At the tip of an actuator's rod, a fork passes 3,600 N of push and pull to a hinged link. It screws on an M18 × 1.5 stud that reaches 19 mm past the face of a lock nut, and the pin's centre lies 44 mm from that face. The pin is a shoulder screw, 12 mm across and 55 long under its head, with a nut that must tighten on the shoulder without closing the fork. The link's eye is 19.6 mm wide over its bushes and 28 mm high. From 28 mm off the pin it becomes a round neck of 26 mm. Off the machine the link must be free to hang plumb, so it needs 90 degrees of swing each way. A spanner has to hold the fork while the lock nut is tightened. Volume: 300 a year.

The fork has two different gaps. At the pin the bosses stand 20 mm apart to guide the eye; behind them the arms open to 30 mm, so the cutter that faces the bosses leaves the arms as cast. The 26 mm neck never comes in between: it starts 28 mm off the pin, and the farthest corner between the arms is √(23² + 12.5²) = 26.2 mm off. Outside, the part is 55 mm wide at the bosses, 44 at the arms and 25 at the hub. Milling that from a block wastes steel and set-ups, so I cast it and machine only gap, outer boss faces, hub face, thread and pin hole.

The arms' centres lie 18.5 mm off the axis and the bosses' 18.75, so the load runs almost straight through them. The back of the fork is 10 mm thick. Across the stud's hole, back and hub together bend at 1,800 N × 12.8 mm / 514 mm³ = 45 MPa, which is low for cast steel. Hub and back together give 21 mm of thread depth, so the stud ends 2 mm short of the gap. The hub is a 25 mm hexagon for the spanner.

The part in build123d (millimetres):

```python
"""Clevis."""

from build123d import *

LEAD_IN = 0.5
PIN_D = 12
STUD_D = 18
HUB_AF, HUB_L = 25, 11
FORK_W, FORK_GAP, FORK_BACK, FORK_REACH, FORK_R = 44, 30, 10, 33, 6
BOSS_D, BOSS_W, BOSS_GAP, BOSS_R, CHEEK_LEAD_IN = 26, 55, 20, 1.5, 1
UP = (Align.CENTER, Align.CENTER, Align.MIN)
DOWN = (Align.CENTER, Align.CENTER, Align.MAX)


def drill(planes, d, depth, mouth=0):
    """Holes that go into the planes, with a 45 degree lead-in of mouth."""
    with BuildPart(mode=Mode.PRIVATE) as tool:
        with Locations(*planes):
            Cylinder(d / 2, depth, align=DOWN)
            if mouth:
                Cone(d / 2, d / 2 + mouth, mouth, align=DOWN)
    add(tool.part, mode=Mode.SUBTRACT)


def fork(gap):
    """The clevis without its holes, about its pin: x along the stroke, y along the pin."""
    end = (Align.MIN, Align.CENTER)
    with BuildPart(mode=Mode.PRIVATE) as p:
        with BuildSketch() as s:
            with Locations((-FORK_REACH, 0)):
                Rectangle(FORK_REACH, FORK_W, align=end)
            fillet(s.vertices().group_by(Axis.X)[0], FORK_R)
            with Locations((FORK_BACK - FORK_REACH, 0)):
                RectangleRounded(2 * FORK_REACH, FORK_GAP, FORK_R / 2, align=end, mode=Mode.SUBTRACT)
        extrude(amount=HUB_AF, both=True)
        with BuildSketch(Plane.YZ.offset(-FORK_REACH)):
            RegularPolygon(HUB_AF / 2, 6, major_radius=False)
        extrude(amount=-HUB_L)
        fillet([e for e in p.edges() if abs(e.center().X + FORK_REACH) < 1e-3 and abs(e.center().Y) < HUB_AF / 2
                and abs(e.center().Z) < HUB_AF - 1], 1)
        Box(4 * FORK_REACH, BOSS_W, HUB_AF, mode=Mode.INTERSECT)
        with Locations(Plane.XZ.offset(gap / 2), Plane.ZX.offset(gap / 2)):
            Cylinder(BOSS_D / 2, (BOSS_W - gap) / 2, align=UP)
        cheeks = [e for e in p.edges().filter_by(GeomType.CIRCLE) if abs(2 * abs(e.arc_center.Y) - gap) < 1e-3 and e.is_closed]
        chamfer(cheeks, CHEEK_LEAD_IN + (BOSS_GAP - gap) / 2)
        arcs = [e for e in p.edges().filter_by(GeomType.CIRCLE) if abs(e.radius - BOSS_D / 2) < 1e-3]
        roots = [e for e in arcs if e.center().X < 0 and round(2 * abs(e.arc_center.Y), 3) in (FORK_W, FORK_GAP)]
        fillet(roots + [e for e in arcs if round(2 * abs(e.arc_center.Y), 3) == BOSS_W], BOSS_R)
    return p.part


with BuildPart() as p:
    add(fork(BOSS_GAP))
    drill([Plane.ZX.offset(BOSS_W / 2)], PIN_D, BOSS_W, LEAD_IN)
    drill([Plane.ZY.offset(FORK_REACH + HUB_L)], STUD_D, HUB_L + FORK_BACK, LEAD_IN)

result = p.part
```
